The rim joins magnets, tyre and side covers of a hub motor wheel, 20,000 a year, for 500 N, 9 N m and wet floors. Twenty magnets, 24 mm long and 12 mm wide, are glued inside it with their backs on a diameter of 81.94 mm, centred on the wheel's middle plane, and need a return path for their flux of about 1 T. At ±16 mm sit the covers, with 80.95 mm spigots reaching in to ±12.4 and a 1 mm O-ring in each at ±14.9, held by six M4 screws a side on a 90 mm circle that reach in to ±9. The rubber tyre has a 95 mm bore to be stretched by 3 mm, a rib 6 mm wide and 3 mm high in the middle, and six half-round lugs of 7.9 mm, 3 mm high, midway between the screws.

The magnets need iron behind them, so the rim is mild steel throughout. A sawn length of tube leaves little to turn away.

The outside is 98 mm, which stretches the tyre by the 3 mm asked. The groove for its rib and the flutes for its lugs leave 5 mm of steel behind the magnets, and the screw holes leave 4 mm. Half a pole is 6 mm wide, so the steel sees about 1.5 T at worst.

The bore is 81 mm for the spigots and O-rings. Between ±12.1 mm it opens to 82 mm, and the 0.5 mm shoulders keep the magnets in line while the glue sets. All of the bore is turned in one chucking, so both covers and the magnets share one axis.

Threads are 8.2 mm deep and the screws reach 7 mm into them. Edges at both ends have a 0.4 mm chamfer that leads in O-ring and tyre.

CAD program (build123d, mm):

```python
"""Rotor rim."""

import math
from build123d import *

RIM_D, RIM_BORE, RIM_Z = 98, 81, 16
MAGNET_SEAT_D, MAGNET_SEAT_Z = 82, 12.1  # a recess, whose shoulders keep the magnets in line
RIB_Z, RIB_DEPTH = 3, 3  # groove for the tyre's inner rib
LUG_D = 8  # flutes for the tyre's lugs, as deep as the rib
LUG_R = RIM_D / 2 - RIB_DEPTH + LUG_D / 2
SCREWS, SCREW_CIRCLE = 6, 90
LUG_ANGLE = 180 / SCREWS
SCREW_D = 4
TAP_DRILL_D = 3.3
TAP_DEPTH = 8.2
TAP_DRILL_DEPTH = 10.4
TAP_CHAMFER = 0.2
LEAD_IN = 0.4


def tan(degrees):
    return math.tan(math.radians(degrees))


def corners(sketch, *points):
    """The vertices of a sketch that lie nearest to the points."""
    return [sketch.vertices().sort_by_distance((x, y, 0))[0] for x, y in points]


def half_section(points, fillets=(), chamfers=()):
    """A half section to revolve about z, from (radius, z) points; fillets and chamfers are (size, point, point, ...)."""
    with BuildSketch(Plane.XZ, mode=Mode.PRIVATE) as section:
        with BuildLine():
            Polyline(*points, close=True)
        make_face()
        for size, *at in fillets:
            fillet(corners(section, *at), size)
        for size, *at in chamfers:
            chamfer(corners(section, *at), size)
    return section.sketch


def ring_section(bore, outside, z0, z1):
    return half_section([(bore / 2, z0), (outside / 2, z0), (outside / 2, z1), (bore / 2, z1)])


bore, outside = RIM_BORE / 2, RIM_D / 2
side = [(bore, RIM_Z), (outside, RIM_Z), (outside, RIB_Z), (outside - RIB_DEPTH, RIB_Z)]
section = half_section(side + [(r, -z) for r, z in reversed(side)], chamfers=[(LEAD_IN, *[(r, z) for r in (bore, outside) for z in (RIM_Z, -RIM_Z)])])
point = TAP_DRILL_D / 2 / tan(70)
hole = half_section([(0, 0), (SCREW_D / 2 + TAP_CHAMFER, 0), (SCREW_D / 2, -TAP_CHAMFER), (SCREW_D / 2, -TAP_DEPTH), (TAP_DRILL_D / 2, -TAP_DEPTH), (TAP_DRILL_D / 2, -TAP_DRILL_DEPTH), (0, -TAP_DRILL_DEPTH - point)])
tapped = revolve(hole, Axis.Z)
magnet_seat = ring_section(0, MAGNET_SEAT_D, -MAGNET_SEAT_Z, MAGNET_SEAT_Z)
with BuildPart() as rim:
    revolve(section, Axis.Z)
    revolve(magnet_seat, Axis.Z, mode=Mode.SUBTRACT)
    with PolarLocations(LUG_R, SCREWS, LUG_ANGLE):
        Cylinder(LUG_D / 2, 2 * RIM_Z + 2, mode=Mode.SUBTRACT)
    with Locations(Plane.XY.offset(RIM_Z), (-Plane.XY).offset(RIM_Z)):
        with PolarLocations(SCREW_CIRCLE / 2, SCREWS):
            add(tapped, mode=Mode.SUBTRACT)

result = rim.part
```
